A 1U rack console hangs on two side rails; this is the right one, 3,000 a year, for indoor racks. Datum: x from the console's middle, y back from the front of the ear, which is 2 ahead of the rack post's face, z up from the console's underside.

- Front post: EIA-310 holes at x 232.55, 31.75 apart; body inside x 225.
- Ball slide, 18 high, from z 2, against x 218: M4 threads at z 11, y 45, 237, 352, 461, 645.
- Switch box, underside z 2, from y 435 to 660: M3 threads at x 195.5, y 460 and 620.
- A hanger tying the box's top rests at z 42.2, y 369 to 464, and hooks over the outside behind that.
- A rear bracket slides along the outside from x 220.3, z 9 to 34.4. It is held by a guide spot-welded to the web at y 474 to 630, z 17.7 to 25.7.
- Screws have small 90° flat heads, 7 across on M4 and 5 on M3. Each M3 head sits in a conical toothed washer, which needs a 5.6 countersink and bites through the paint.
- Tray screw heads pass inside x 203, ahead of y 377, down to z 1.2.
- With the drawer out, the slide puts 37 N m on the rail.

One folded piece can be ear, slide seat and box shelf. I use 2 mm DC01 steel, laser cut, bent, drilled in a jig, spot-welded to the bracket's guide and only then powder coated.

The web stands at x 218 to 220. Taken alone, less a screw hole, its 40.4 mm height has a section modulus of about 460 mm³, so 37 N m gives about 80 MPa; the foot adds to that. The foot reaches in only to x 207.5 where the tray's screw heads pass, then widens to 190.5 under the box. An outward lip stiffens the top over the front 360 mm and ends before the hanger. From y 369 to 464 the web rises to 42.2 to carry the hanger; behind that it stays at 40.4, which leaves room for the hook's bend.

All screws are countersunk: the M4 ones so that the bracket can slide past, the M3 ones so that nothing hangs below the unit. A short tab turns inward at the rear end.

The model, in CadQuery:

```python
"""Right rail."""

import cadquery as cq

T, HEAVY, BEND = 1.2, 2, 1  # case sheet, rail sheet, usual inside radius of a bend
HEAVY_EDGE = HEAVY + BEND
CLEAR, FLAT_HEAD = {3: 3.4, 4: 4.5}, {3: 5, 4: 7}
TEETH_SINK = 5.6
HEIGHT, DEPTH, EAR_X, RACK_X, RACK_PITCH, RACK_SLOT = 43.4, 660, 241.3, 232.55, 31.75, (10, 7)
RAIL_X, LIP_X, FOOT_X, LIP_END = 220, 224.7, 207.5, 360
HANGER_Y = 369
FINGER_X = 209
HOOK_Y = 466
OUTER_H = 18
SLIDE_Z = HEAVY + OUTER_H / 2  # the outer member stands on the rail's foot
OUTER_HOLES = (45, 237, 352, 461, 645)
BOX_Y = 435
SEAM_X = 190.5

RAIL_SCREWS = [(y, SLIDE_Z) for y in OUTER_HOLES]
FOOT_SCREWS = [(y, SEAM_X + 5) for y in (460, 620)]


def block(xs, ys, zs):
    return cq.Workplane(origin=(xs[0], ys[0], zs[0])).box(
        xs[1] - xs[0], ys[1] - ys[0], zs[1] - zs[0], centered=False
    )


def rack_ear(inner):
    """The face of an ear; EIA-310 slots for M5 or M6."""
    slots = (
        cq.Workplane("XZ", origin=(RACK_X, 0, HEIGHT / 2))
        .rarray(1, RACK_PITCH, 1, 2)
        .slot2D(*RACK_SLOT)
        .extrude(-HEAVY)
    )
    return block((inner, EAR_X), (0, HEAVY), (0, HEIGHT)).edges("|Y and >X").fillet(2.5).cut(slots)


web, top = RAIL_X - HEAVY, HEIGHT - HEAVY_EDGE  # inner face of the web, top of its flat part

# web, with the front lip and the rear finger
wall = (
    cq.Workplane("XY", origin=(0, 0, HEAVY_EDGE))
    .moveTo(LIP_X, 0)
    .lineTo(RAIL_X + BEND, 0)
    .tangentArcPoint((web, HEAVY_EDGE), relative=False)
    .lineTo(web, DEPTH - HEAVY_EDGE)
    .tangentArcPoint((web - BEND, DEPTH - HEAVY), relative=False)
    .lineTo(FINGER_X, DEPTH - HEAVY)
    .lineTo(FINGER_X, DEPTH)
    .lineTo(web - BEND, DEPTH)
    .tangentArcPoint((RAIL_X, DEPTH - HEAVY_EDGE), relative=False)
    .lineTo(RAIL_X, HEAVY_EDGE)
    .tangentArcPoint((RAIL_X + BEND, HEAVY), relative=False)
    .lineTo(LIP_X, HEAVY)
    .close()
    .extrude(top - HEAVY_EDGE)
)

# top lip
lip = (
    cq.Workplane("XZ", origin=(0, HEAVY_EDGE + 1, 0))
    .moveTo(web, top - 1)
    .lineTo(web, top)
    .tangentArcPoint((RAIL_X + BEND, HEIGHT), relative=False)
    .lineTo(LIP_X, HEIGHT)
    .lineTo(LIP_X, HEIGHT - HEAVY)
    .lineTo(RAIL_X + BEND, HEIGHT - HEAVY)
    .tangentArcPoint((RAIL_X, top), relative=False)
    .lineTo(RAIL_X, top - 1)
    .close()
    .extrude(-(LIP_END - HEAVY_EDGE - 1))
)

# foot, its front corner rounded
foot = (
    cq.Workplane("XZ", origin=(0, HEAVY_EDGE, 0))
    .moveTo(web, top)
    .lineTo(web, HEAVY_EDGE)
    .tangentArcPoint((web - BEND, HEAVY), relative=False)
    .lineTo(FOOT_X, HEAVY)
    .lineTo(FOOT_X, 0)
    .lineTo(web - BEND, 0)
    .tangentArcPoint((RAIL_X, HEAVY_EDGE), relative=False)
    .lineTo(RAIL_X, top)
    .close()
    .extrude(-(DEPTH - 2 * HEAVY_EDGE))
    .edges("|Z")
    .edges("<X")
    .edges("<Y")
    .fillet(4)
)

rail = (
    wall.union(rack_ear(RAIL_X + 3))
    .union(lip)
    .union(foot)
    .union(block((SEAM_X, FOOT_X), (BOX_Y, DEPTH - HEAVY_EDGE), (0, HEAVY)))  # the box stands here
    .union(block((web, RAIL_X), (HANGER_Y, HOOK_Y - 2), (top, HEIGHT - T)))  # carries the hanger
)

rail = (
    rail.copyWorkplane(cq.Workplane("YZ", origin=(RAIL_X, 0, 0)))
    .pushPoints(RAIL_SCREWS)
    .cskHole(CLEAR[4], FLAT_HEAD[4], 90)
)
rail = (
    rail.copyWorkplane(cq.Workplane("YX"))
    .pushPoints(FOOT_SCREWS)
    .cskHole(CLEAR[3], TEETH_SINK, 90)
)

result = rail
```
